Probe leads up to at least 25 mm across must pass from the back of a cabinet into its cell culture chamber through this part. Measured rearward from the chamber's inside rear face, it is fixed in a 32.2 mm hole in the 1 mm chamber wall, then passes 34 mm holes in a steel wall at 62 mm and in the rear cover, whose outer face is at 128 mm; the space between those two is open to the room's air. A silicone plug with a 40 mm flange closes each end, tapering from 30.8 to 28 mm over 18 mm and holding against about 20 N, while the chamber bakes at 180 °C and grows 1.4 mm to the rear; 2,000 are needed a year.

A plain tube does this job: stainless 304, 32 mm outside with a 1 mm wall, sawn to 133 mm and deburred. The 30 mm bore exceeds the 25 mm asked for and squeezes the plugs at their thick ends. The tube is welded to the chamber only. In the other two holes it has 1 mm clear all round, so it can slide as the chamber grows.

The thin wall limits the heat led to the rear. Room air cools the tube from the steel wall on, so the whole fall from 180 to 20 °C is reckoned over the first 62 mm, which gives the most that it can lead: 0.016 W/mm K x 97 mm² x 160 K / 62 mm = 4.0 W. The tube ends 4 mm beyond the rear cover, which keeps the plug's flange off the sheet, and stands 1 mm into the chamber to give the inner plug a square seat.

Air shut between two plugs would push them out. The worst case here is a tube that the room air hardly cools, falling evenly from 180 to 40 °C over its whole length: warmed by 90 K on average, the shut air gains 0.031 MPa, and on 707 mm² that is 22 N against a grip of 20 N. A 1.5 mm hole, 30 mm from the outer end and clear of the plug, vents it behind the steel wall.

The part in build123d (millimetres):

```python
"""Access port. z runs rearward from the inner end, which stands 1 mm in front of the chamber's inside rear face."""

from build123d import *

ON = (Align.CENTER, Align.CENTER, Align.MIN)
CUT = Mode.SUBTRACT
T = 1
PORT_D = 32
PORT_L = 133
RELIEF_D, RELIEF_AT = 1.5, Pos(0, PORT_D / 2, PORT_L - 30) * Rot(-90, 0, 0)  # lets out the heated air between the two plugs


def on(at, places):
    """Places of the product, as the piece that stands at `at` has them."""
    return Locations(*[at.inverse() * p for p in places])


def holes(at, places, d, reach=6):
    with on(at, places):
        Cylinder(d / 2, 2 * reach, mode=CUT)


def rod(d, z0, z1, mode=Mode.ADD):
    with Locations((0, 0, z0)):
        Cylinder(d / 2, z1 - z0, align=ON, mode=mode)


def tube(d, length):
    with BuildPart() as piece:
        rod(d, 0, length)
        rod(d - 2 * T, 0, length, CUT)
    return piece.part


with BuildPart() as port:
    add(tube(PORT_D, PORT_L))
    holes(Pos(), [RELIEF_AT], RELIEF_D)

result = port.part
```
